Between the robot's tool face and its carton gripper we need a spacer, so that the wrist stays clear of cartons already stacked. 300 a year.

Above is an ISO 9409-1-63 face: 80 across, with a 40 mm recess 6 deep, four M6 threads on a 63 circle, and a 6 mm pin on that circle standing out 9. Below is the gripper's bridge, an aluminium plate 70 wide with its top 160 under the tool face. It can be recessed by up to 3 to locate your part, and its screws come up from underneath.

The gripper carries 25 kg. In an emergency stop the bending reaches about 150 N m at the top and 90 at the bottom. Keep it light, since its weight comes off what the arm can carry.

Bending is largest at the top, and that's also where the bolt circle asks for width. So it's a round stem with a flange, turned in one piece from 6061; a welded joint would sit at the most loaded place.

The flange is 80 across and 10 thick, with a 5 mm spigot for the recess and a 6.2 hole for the pin, which only sets the angle. The stem is 40 across, which leaves room for the M6 heads, and meets the flange in a 4 mm bevel.

A 16 mm bore right through takes out 16% of the stem's weight and under 3% of its stiffness. At 150 N m the stress is 150,000 / 6,120 = 25 MPa.

The lower end goes 3 into the bridge. Six M5 threads on a 28 circle, 16 deep, hold it. At 90 N m the worst screw takes 4 × 90 / (6 × 0.028) = 2.1 kN.

The part in CadQuery (millimetres):

```python
"""Gripper stem."""

import cadquery as cq

CLEAR = {3: 3.4, 4: 4.5, 5: 5.5, 6: 6.6, 8: 9, 10: 11, 12: 13.5, 16: 17.5}  # clearance holes, ISO 273
FIT = 0.04  # play of a pilot in its bore
PIN_PLAY = 0.2  # of a dowel that only clocks a piece, beside the pilot that centres it
LEAD = 0.5  # lead-in chamfer

TOOL_D = 80
TOOL_PCD = 63
TOOL_M = 6
TOOL_RECESS = 40
TOOL_PIN = 6

STEM_FLANGE_T = 10
STEM_D = 40
STEM_BORE = 16
STEM_LENGTH = 160
STEM_PCD = 28
STEM_M = 5
STEM_THREAD = 16
STEM_PILOT = 3

end = -STEM_LENGTH - STEM_PILOT
pilot_r = (TOOL_RECESS - FIT) / 2
flange_r = TOOL_D / 2
stem_r = STEM_D / 2

# half section, revolved about z
stem = (
    cq.Workplane("XZ")
    .polyline([
        (STEM_BORE / 2, 5),
        (pilot_r - LEAD, 5),
        (pilot_r, 5 - LEAD),
        (pilot_r, 0),
        (flange_r - LEAD, 0),
        (flange_r, -LEAD),
        (flange_r, -STEM_FLANGE_T + 1),
        (flange_r - 1, -STEM_FLANGE_T),
        (stem_r + 4, -STEM_FLANGE_T),
        (stem_r, -STEM_FLANGE_T - 4),
        (stem_r, end + LEAD),
        (stem_r - LEAD, end),
        (STEM_BORE / 2, end),
    ])
    .close()
    .revolve(360, (0, 0, 0), (0, 1, 0))
)

# flange: tool screws and clocking pin
stem = (
    stem.copyWorkplane(cq.Workplane("XY"))
    .polarArray(TOOL_PCD / 2, 45, 360, 4)
    .hole(CLEAR[TOOL_M], STEM_FLANGE_T)
)
stem = (
    stem.copyWorkplane(cq.Workplane("XY"))
    .pushPoints([(TOOL_PCD / 2, 0)])
    .hole(TOOL_PIN + PIN_PLAY, STEM_FLANGE_T)
)

# threaded holes in the far end
stem = (
    stem.copyWorkplane(cq.Workplane(cq.Plane((0, 0, end), (1, 0, 0), (0, 0, -1))))
    .polarArray(STEM_PCD / 2, 0, 360, 6)
    .hole(STEM_M, STEM_THREAD)
)

result = stem
```
